Front half of a robot's forearm. It carries the wrist from both sides and houses both wrist motors. Datum: the wrist's bend axis where it crosses the centreline.

- Neck, 252 mm behind: 62 mm spigot, 3.2 mm high, which seats on its end face, six M5 on 47 mm, a 4 mm pin 23.5 mm above centre. Five leads enter there through a 34 mm grommet, 8 mm long.
- Right: 59 mm reducer; its plate seats 40 mm out, with M4 at 38 mm behind, ±16 mm high, and at 50 mm behind.
- Left: 38 mm sleeve with a 56 mm flange, seated 40 mm out, four M3 on 46 mm. A 3 mm pin, 24 mm above the axis, passes into the wrist to set its zero.
- Wrist: 62 mm wide, bends ±135°. Its nose has a 64 mm rim, 65.5 to 72.5 mm out, and on top a boss 31.5 mm off centre, up to 36 mm out.
- Two motors across, 40 mm square, 84 mm long, at 126 mm (flange right) and 183 mm (flange left) behind. Flanges 39 mm out, each on a plate 40 mm long and 68 mm high, with four M3 at ±11 mm along and ±28 mm high from the motor's axis. Their belts run forward 46.4 to 52.4 mm out.
- Side covers will follow this part's outline.
- Load: 140 N, 80 mm ahead.
- Indoors; 1,000 a year.

The part is a box behind and two arms in front, with motors and leads inside. The belts run outside it, along the side faces and under the covers. A sand casting in A356 gives the hollow with a core, and a pattern is affordable at 1,000 a year.

The cheeks stand 65 mm apart, which leaves 1.5 mm on each side of the wrist. The web between them lies 46 mm behind the axis at mid-height and slopes back by 1.1 mm for each mm up or down. At 135° the nose's rim therefore clears it by about 2 mm and the boss by 1 mm.

Both side faces are milled 45 mm from the middle, and each cheek is 12.5 mm thick at mid-height. Recesses 5 mm deep take the reducer's plate and the sleeve's flange. A window through both sides lets the motors in.

At the neck the load bends with 140 × 0.332 = 46 N·m. Six M5 on 47 mm then see at most 2 × 46 / (6 × 0.0235) = 650 N each, so a 3 mm recess for centring and plain threads are enough.

The part in FreeCAD (millimetres):

```python
"""Fork."""

import math

import FreeCAD as App
import Part
from FreeCAD import Vector

STOCK = 2  # on cast faces that are machined
DRAFT = math.tan(math.radians(1.5))
FRONT = Vector(1, 0, 0)
REAR = Vector(-1, 0, 0)
LEFT = Vector(0, 1, 0)
RIGHT = Vector(0, -1, 0)
UP = Vector(0, 0, 1)
PITCH = {3: 0.5, 4: 0.7, 5: 0.8}
TAP_DRILL = {3: 2.5, 4: 3.3, 5: 4.2}
LEAD_IN = 0.5  # at the mouth of a seat
GATE_HALF, GATE_IN, GATE_DEEP, GATE_CORNER = 7.5, 2.5, 0.6, 3.2  # a pocket in the rim takes the stub of a cover's gate, and the liquid gasket fills it
SMALL_ZERO_PIN = 3
POINT = math.tan(math.radians(20)) / 2  # a drill's point, by the diameter


def frame(at, x_dir, z_dir):
    """The placement of a plane at that point, with the normal z_dir."""
    return App.Placement(at, App.Rotation(x_dir, z_dir.cross(x_dir), z_dir, "ZXY"))


def at_x(x):
    return frame(Vector(x, 0, 0), LEFT, FRONT)


def at_y(y):
    return frame(Vector(0, y, 0), FRONT, RIGHT)


def at_z(z):
    return frame(Vector(0, 0, z), FRONT, UP)


def side_plane(side, y):
    """The plane y from the middle that faces to the left (1) or right (-1). On the left v runs downward."""
    return frame(Vector(0, side * y, 0), FRONT, Vector(0, side, 0))


def on(plane, points):
    return [plane.multVec(Vector(u, v, 0)) for u, v in points]


def tangents(circles):
    """Where a line that runs anticlockwise round circles (u, v, r) leaves each and meets the next. A negative r is a hollow."""
    runs = []
    for (u0, v0, r0), (u1, v1, r1) in zip(circles, [*circles[1:], circles[0]]):
        a = math.atan2(v1 - v0, u1 - u0) - math.asin((r1 - r0) / math.hypot(u1 - u0, v1 - v0))
        start = Vector(u0 + r0 * math.sin(a), v0 - r0 * math.cos(a), 0)
        end = Vector(u1 + r1 * math.sin(a), v1 - r1 * math.cos(a), 0)
        runs.append((start, end, a))
    return runs


def outline(circles, inset=0.0, plane=App.Placement()):
    """The closed wire of arcs and tangents round the circles, moved in by inset."""
    circles = [(u, v, r - inset) for u, v, r in circles]
    runs, edges = tangents(circles), []
    for (u, v, r), before, after in zip(circles, [runs[-1], *runs], runs):
        turn = math.copysign((math.copysign(1, r) * (after[2] - before[2])) % math.tau, r)
        a = before[2] + turn / 2
        middle = Vector(u + r * math.sin(a), v - r * math.cos(a), 0)
        edges.append(Part.Arc(before[1], middle, after[0]).toShape())
        edges.append(Part.LineSegment(after[0], after[1]).toShape())
    wire = Part.Wire(edges)
    wire.Placement = plane
    return wire


def corners(points):
    """The circles that round the corners (u, v, r) of an anticlockwise polygon."""
    circles = []
    for a, (u, v, r), c in zip([points[-1], *points], points, [*points[1:], points[0]]):
        p = Vector(a[0] - u, a[1] - v, 0).normalize()
        q = Vector(c[0] - u, c[1] - v, 0).normalize()
        centre = Vector(u, v, 0) + (p + q) * (r / abs(p.cross(q).z))
        circles.append((centre.x, centre.y, math.copysign(r, q.cross(p).z)))
    return circles


def oblong(u0, u1, v0, v1, r):
    return corners([(u0, v0, r), (u1, v0, r), (u1, v1, r), (u0, v1, r)])


def ruled(*wires):
    return Part.makeLoft(list(wires), True, True)


def slab(circles, plane, height, inset=0.0):
    return Part.Face(outline(circles, inset, plane)).extrude(plane.Rotation.multVec(Vector(0, 0, height)))


def spun(profile, at, out):
    """A round body from (diameter, distance along out) pairs; its ends are closed to the axis. out is level."""
    points = [(0, profile[0][1]), *((d / 2, h) for d, h in profile if d), (0, profile[-1][1])]
    points.append(points[0])
    body = Part.Face(Part.makePolygon([Vector(r, 0, h) for r, h in points])).revolve(Vector(0, 0, 0), UP, 360)
    body.Placement = frame(at, UP, out)
    return body


def ring_of(count, pcd, start=0.0):
    return [(pcd / 2 * math.cos(a), pcd / 2 * math.sin(a)) for a in (math.radians(start + 360 * k / count) for k in range(count))]


def holes(out, points, d, depth, kind):
    """Holes that start at the points. kind: ream or tap (d is the thread)."""
    if kind == "tap":
        core, deep = TAP_DRILL[d], depth + 3 * PITCH[d]
    else:
        core, deep = d - 0.1, depth + 1
    profile = [(0, -deep - core * POINT), (core, -deep), (core, -depth), (d, -depth), (d, 1)]
    return Part.makeCompound([spun(profile, p, out) for p in points])


def seat(out, at, d, high, fit=False):
    """A round seat, high above its floor at. fit: finely bored, with a lead-in."""
    mouth = [(d, high - LEAD_IN), (d + 2 * LEAD_IN + 0.2, high + 0.1)] if fit else [(d, high + 0.1)]
    return spun([(d, 0), *mouth], at, out)


def pocket(plane, circles, high):
    """All that lies within the circles, up to high above the plane."""
    return slab(circles, plane, high + 0.1)


def facing(plane, span):
    """The stock above the plane, over u0, u1, v0, v1."""
    return slab(oblong(*span, 1), plane, 2 * STOCK + 2)


def gate_pocket(side, gate, way):
    """Takes the stub of a cover's gate, at that place on the rim's edge. way: outward from there."""
    u, v = (at + out * (GATE_HALF - GATE_IN) for at, out in zip(gate, way))
    return pocket(side_plane(side, FORK_HALF - GATE_DEEP), oblong(u - GATE_HALF, u + GATE_HALF, v - GATE_HALF, v + GATE_HALF, GATE_CORNER), GATE_DEEP)


GEAR_J5_FLANGE = 59
BELT_PITCH = 3
WRIST_TEETH = 22
J5_BELT = 318
J6_BELT = 432


def centres(length):
    """The distance between two wrist pulleys that a belt of that length asks."""
    return (length - WRIST_TEETH * BELT_PITCH) / 2


FORK_HALF = 45
FORK_SEAT = 40
WRIST_MOTOR_Y = 39
J5_MOTOR_X, J6_MOTOR_X = -centres(J5_BELT), -centres(J6_BELT)
WRIST_PLATE_SLOTS = [(11, 28), (-11, 28), (-11, -28), (11, -28)]
J5_PLATE_SCREWS = [(-38, 16), (-50, 0), (-38, -16)]
J5_ZERO = (0, 24)
J5_PLATE = [(0, 0, 30.5), *((u, v, 7) for u, v in J5_PLATE_SCREWS)]
SLEEVE_FLANGE = 56
SLEEVE_D = 38
SLEEVE_BOLTS = ring_of(4, 46, 45)


def round_the_rim(circles, inset, marks):
    """Screw places that lie inset from the outline, nearest the marks."""
    line, places = outline(circles, inset), []
    for u, v in marks:
        p = line.distToShape(Part.Vertex(Vector(u, v, 0)))[1][0][0]
        places.append((round(p.x, 1), round(p.y, 1)))
    return places


NECK_D = 88
FORK_REAR = -252
NECK_SPIGOT = 62
NECK_BORE = 32
NECK_BOLTS = ring_of(6, 47)
NECK_DOWEL = (0, 23.5)
SPIGOT_HIGH = 3
FORK_GAP, FORK_CROWN, FORK_CROTCH, FORK_HIGH = 32.5, 24, -46, 45
FORK = [(-224, 0, 24), (-194, 40 - FORK_HIGH, 40), (-95, 100 - FORK_HIGH, 100), (-14, -133.5, -100), (0, 0, 33.5), (-14, 133.5, -100), (-95, FORK_HIGH - 100, 100), (-194, FORK_HIGH - 40, 40)]
FORK_TOP = [(-224, 0, 27), (-196, -7, 42), (-92, 49, 100), (-6, -135, -100), (0, 0, 34.5), (-6, 135, -100), (-92, -49, 100), (-196, 7, 42)]
FORK_GATE_X = -110
FORK_EDGE_SCREWS = round_the_rim(FORK, 4.5, [(u, side * v) for side in (1, -1) for u, v in ((-27, 31), (-133, 41))])
FORK_WELL = [(-231, v) for v in (-12, 12)]  # the cover's two rear screws
FORK_SCREWS = [*FORK_EDGE_SCREWS, *FORK_WELL]
FORK_EARTH, PLUG_NOTCH = (-158, 30), (15, 34)  # the notch for a wrist motor's cables: half width, top
FORK_WINDOW, FORK_WALL = oblong(-214, -100, -22, 22, 5), 33


def parted(circles, high):
    """An outline in plan, high above and below the parting, drafted from it."""
    return ruled(*(outline(circles, DRAFT * abs(z), at_z(z)) for z in (-high, 0, high)))


def fork_gap(z):
    return outline(oblong(FORK_CROTCH - 1.07 * abs(z), 60, -FORK_GAP, FORK_GAP, 6), -DRAFT * abs(z), at_z(z))


def fork_outside():
    wide = FORK_HALF + 4
    rows = ((FORK, -wide), (FORK, -FORK_HALF), (FORK_TOP, -FORK_CROWN), (FORK_TOP, FORK_CROWN), (FORK, FORK_HALF), (FORK, wide))
    fork = ruled(*(outline(circles, 0, at_y(y)) for circles, y in rows))
    fork = fork.fuse(spun([(NECK_D, FORK_REAR - 5), (NECK_D, -195)], Vector(0, 0, 0), FRONT))
    fork = fork.common(parted(oblong(FORK_REAR - 3, 60, -FORK_HALF - 2.8, FORK_HALF + 2.8, 3), 60)).removeSplitter()
    gap = ruled(fork_gap(-56), fork_gap(0), fork_gap(56))

    # the rim of the gap lies on the skins of both bodies
    skins = [fork.Shells[0], gap.Shells[0]]

    def on_rim(edge):
        first, last = edge.ParameterRange
        points = [Part.Vertex(edge.valueAt(first + t * (last - first))) for t in (0.3, 0.7)]
        return all(p.distToShape(skin)[0] < 2e-3 for skin in skins for p in points)

    fork = fork.cut(gap).removeSplitter()
    return fork.makeFillet(2, [e for e in fork.Edges if on_rim(e)])


def fork_core():
    side = corners([(-238, -28, 6), (-205, -41.5, 20), (-103, -43.5, 10), (-64, 0, 8), (-103, 43.5, 10), (-205, 41.5, 20), (-238, 28, 6)])
    core = ruled(*(outline(side, inset, at_y(y)) for y, inset in ((-FORK_WALL - 1, 4), (-FORK_CROWN, 0), (FORK_CROWN, 0), (FORK_WALL + 1, 4))))
    core = core.common(parted(oblong(-237, -50, -FORK_WALL, FORK_WALL, 12), 60))
    window = slab(FORK_WINDOW, at_y(70), 140, -1)
    window = window.common(parted(oblong(FORK_WINDOW[0][0] - 5, FORK_WINDOW[1][0] + 5, -FORK_HALF - 20, FORK_HALF + 20, 2), 60))
    neck = spun([(0, FORK_REAR - 23), (NECK_BORE, FORK_REAR - 22), (NECK_BORE, -225)], Vector(0, 0, 0), FRONT)
    return core.fuse(window).fuse(neck).removeSplitter()


def fork_cuts():
    cuts = []
    for side, x, other in ((-1, J5_MOTOR_X, J6_MOTOR_X), (1, J6_MOTOR_X, J5_MOTOR_X)):
        face, out = side_plane(side, FORK_HALF), Vector(0, side, 0)
        motor = side_plane(side, WRIST_MOTOR_Y)
        notch = oblong(other - PLUG_NOTCH[0], other + PLUG_NOTCH[0], *sorted(-side * v for v in (14, PLUG_NOTCH[1])), 5.5)
        cuts += [
            # side face
            facing(face, (FORK_REAR - 4, 38, -52, 52)),
            # seat of the motor plate
            pocket(motor, oblong(x - 22.5, x + 22.5, -34.5, 34.5, 5.5), FORK_HALF - WRIST_MOTOR_Y),
            # notch for the cables
            pocket(side_plane(side, FORK_WALL - 2), notch, FORK_HALF - FORK_WALL + 2),
            # room for the cover's gate
            gate_pocket(side, (FORK_GATE_X, -FORK_HIGH), (0, -1)),
            # motor plate screws
            holes(out, on(motor, [(x + u, v) for u, v in WRIST_PLATE_SLOTS]), 3, 7.5, "tap"),
            # cover screws
            holes(out, on(face, FORK_SCREWS), 3, 6.5, "tap"),
        ]
    deep = FORK_SEAT - FORK_GAP + 1
    cuts += [
        # seat of the J5 plate
        pocket(side_plane(-1, FORK_SEAT), [(u, v, r + 0.3) for u, v, r in J5_PLATE], FORK_HALF - FORK_SEAT),
        # J5 reducer bore
        seat(RIGHT, Vector(0, 1 - FORK_GAP, 0), GEAR_J5_FLANGE, deep, fit=True),
        # J5 plate screws
        holes(RIGHT, on(side_plane(-1, FORK_SEAT), J5_PLATE_SCREWS), 4, deep + 0.5, "tap"),
        # earth screw
        holes(RIGHT, on(side_plane(-1, FORK_HALF), [FORK_EARTH]), 4, 8, "tap"),
    ]
    cuts += [
        # seat of the J6 sleeve
        seat(LEFT, Vector(0, FORK_SEAT, 0), SLEEVE_FLANGE + 0.6, FORK_HALF - FORK_SEAT),
        # J6 sleeve bore
        seat(LEFT, Vector(0, FORK_GAP - 1, 0), SLEEVE_D, deep, fit=True),
        # J6 sleeve screws
        holes(LEFT, on(side_plane(1, FORK_SEAT), SLEEVE_BOLTS), 3, deep + 0.5, "tap"),
        # J5 zero hole
        holes(LEFT, on(at_y(FORK_SEAT), [J5_ZERO]), SMALL_ZERO_PIN, deep, "ream"),
    ]
    floor = at_x(FORK_REAR + SPIGOT_HIGH)
    cuts += [
        # rear face
        facing(frame(Vector(FORK_REAR, 0, 0), RIGHT, REAR), (-48, 48, -48, 48)),
        # recess for the neck
        seat(REAR, floor.Base, NECK_SPIGOT, SPIGOT_HIGH, fit=True),
        # neck screws
        holes(REAR, on(floor, NECK_BOLTS), 5, 11, "tap"),
        # dowel
        holes(REAR, on(floor, [NECK_DOWEL]), 4, 6, "ream"),
    ]
    return cuts


link = fork_outside().cut(fork_core())
for cut in fork_cuts():
    link = link.cut(cut)

result = link.removeSplitter()
Part.show(result)
```
